- Beam along one side of a transformer's top yoke: it squeezes the yoke, presses the coils down and lifts core and coils. 600 a year.
- Datum: mid-length, the face toward the core, the underside; x away from the core, y along, z up.
- Yoke side with its liner: 680 mm long, z = 8 to 78.
- M16 cross rods: y = ±420, z = 45. Yoke bolts in 14 mm sleeves: y = ±190, z = 43; the beam must slide 4 mm up or down past them.
- Below, at x = 28: M12 tie rods at y = ±153; M8 screws at ±28, ±278, ±334. Coil blocks reach x = 48.5.
- Above, at x = 28: M16 hangers at y = ±375; M8 for rails at -330, -165, 330, for earths at 0 and 420.
- Four hangers share 800 kg; assume two carry it.
- The tank's mouth is 968 mm long. Oil up to 100 °C.

The rods need a web against the yoke and a flange at top and bottom. Rolled channel has all three, but no standard one measures 90 × 50 × 8 mm: the sizes step from 80 × 45 to 100 × 50 mm, with sloping flanges and a rounded root where the washers sit. This clamp is therefore welded from 8 mm flat steel, 890 mm long: two 42 mm flanges against the inside of a 90 mm web. The seams go through the flange's full thickness, as the hangers bend it there. They are ground flush outside, and inside they stand out 4 mm at most, because the hanger washers begin 5 mm from the web. Welding bows the clamp, so it is straightened before it is drilled and tapped.

The 90 mm web covers the whole liner. The lower flange, 50 mm wide, covers the coil blocks. The length puts the cross rods beyond the yoke's ends and leaves 39 mm to the tank's rim at each end.

The tie rods must press the coils before the yoke is clamped. The yoke bolt holes are therefore 22 mm for 14 mm sleeves, which gives 4 mm of slide each way. The cross rods move with the clamp, so their 17.5 mm holes need no such room.

If two hangers carry 800 kg, each pulls 3.9 kN. With 20 mm of lever on about 70 × 8 mm of flange, that gives 105 MPa, against 235 MPa yield.

The clamp is painted, except where earth lug, strap and rod washers need bare steel.

The model, in build123d:

```python
"""LV upper clamp."""

from build123d import *

SKID_H = 65
PAN_T = 6
BOND_ON_CLAMP_Y = -420
PACKETS = ((150, 75), (135, 112), (120, 134), (100, 154), (80, 168), (65, 176))  # strip width, stack over both sides
LIMB_PITCH = 306
WINDOW_H = 440
COIL_H = 410
END_RING_T = 10
CLAMP_L, CLAMP_W, CLAMP_T, LOWER_CLAMP_H, UPPER_CLAMP_H = 890, 50, 8, 120, 90
LINER_T = 2
PAD_BOARD = 2
FOOT_T = 12
ROD_X, CROSS_ROD_Y, HANGER_Y = 118, 420, 375
CROSS_ROD_HOLE = 17.5
TIE_ROD_HOLE = 13.5
HANGER_HOLE = 18
YOKE_BOLT_Y = 190
SLEEVE_D = 14
PRESS_TRAVEL = 4
BRACE_SCREW_Y = 28
RAILS_Y = (-330, 165, 330)
FLOOR_Z = SKID_H + PAN_T
SIDES = (-1, 1)
PHASES = (-1, 0, 1)
CORE_W, CORE_T = PACKETS[0][0], PACKETS[-1][1]
LIMB_L = WINDOW_H + CORE_W  # between the yokes' middles
LOWER_CLAMP_Z = FLOOR_Z + PAD_BOARD + FOOT_T
LOWER_YOKE_Z = LOWER_CLAMP_Z + PAD_BOARD + CORE_W / 2
UPPER_YOKE_Z = LOWER_YOKE_Z + LIMB_L
CORE_Z = LOWER_YOKE_Z + LIMB_L / 2
COIL_Z, COIL_TOP = CORE_Z - COIL_H / 2, CORE_Z + COIL_H / 2
CLAMP_X = CORE_T / 2 + LINER_T
LOWER_CLAMP_TOP = LOWER_CLAMP_Z + LOWER_CLAMP_H
BLOCK_H = COIL_Z - END_RING_T - LOWER_CLAMP_TOP
UPPER_CLAMP_Z = COIL_TOP + END_RING_T + BLOCK_H
UP = (Align.CENTER, Align.CENTER, Align.MIN)


def outline(points, plane=Plane.XY):
    """A face through (u, v) corners; a third number rounds that corner, or chamfers it if negative."""
    with BuildSketch() as sketch:
        turn = sum(a[0] * b[1] - b[0] * a[1] for a, b in zip(points, [*points[1:], points[0]]))
        Polygon(*[p[:2] for p in (points if turn > 0 else points[::-1])], align=None)
        for u, v, size in (p for p in points if len(p) == 3):
            (fillet if size > 0 else chamfer)(sketch.vertices().sort_by_distance((u, v, 0))[0], abs(size))
    return plane * sketch.sketch.face()


def channel(height, width, wall, length):
    """Channel along y; the web stands on the origin and the flanges point to +x."""
    with BuildPart() as part:
        section = [(0, 0), (width, 0), (width, wall), (wall, wall), (wall, height - wall), (width, height - wall), (width, height), (0, height)]
        extrude(outline(section, Plane.XZ), length / 2, both=True)
    return part.part


def yoke_bolts(z):
    return [Plane.YZ * Pos(s * YOKE_BOLT_Y, z) for s in SIDES]


def yoke_clamp(height, yoke_z, stud_hole, bottom_holes, top_holes):
    """Flange holes are (y, diameter)."""
    with BuildPart() as part:
        add(channel(height, CLAMP_W, CLAMP_T, CLAMP_L))
        with Locations(*[Plane.YZ * Pos(s * CROSS_ROD_Y, height / 2) for s in SIDES]):
            Hole(CROSS_ROD_HOLE / 2)
        with Locations(*yoke_bolts(yoke_z)):
            Hole(stud_hole / 2)
        for z, holes in ((0, bottom_holes), (height - CLAMP_T, top_holes)):
            for y, diameter in holes:
                with Locations((ROD_X - CLAMP_X, y, z)):
                    Cylinder(diameter / 2, CLAMP_T, align=UP, mode=Mode.SUBTRACT)
    return part.part


TIE_HOLES = [(s * LIMB_PITCH / 2, TIE_ROD_HOLE) for s in SIDES]
HANGER_HOLES = [(s * HANGER_Y, HANGER_HOLE) for s in SIDES]


def upper_clamp(bottom_holes, top_holes):
    return yoke_clamp(UPPER_CLAMP_H, UPPER_YOKE_Z - UPPER_CLAMP_Z, SLEEVE_D + 2 * PRESS_TRAVEL, TIE_HOLES + bottom_holes, HANGER_HOLES + top_holes)


brace_holes = [(p * LIMB_PITCH + s * BRACE_SCREW_Y, 8) for p in PHASES for s in SIDES]
earths_and_rails = [(-y, 8) for y in (0, BOND_ON_CLAMP_Y, *RAILS_Y)]

result = upper_clamp(brace_holes, earths_and_rails)
```
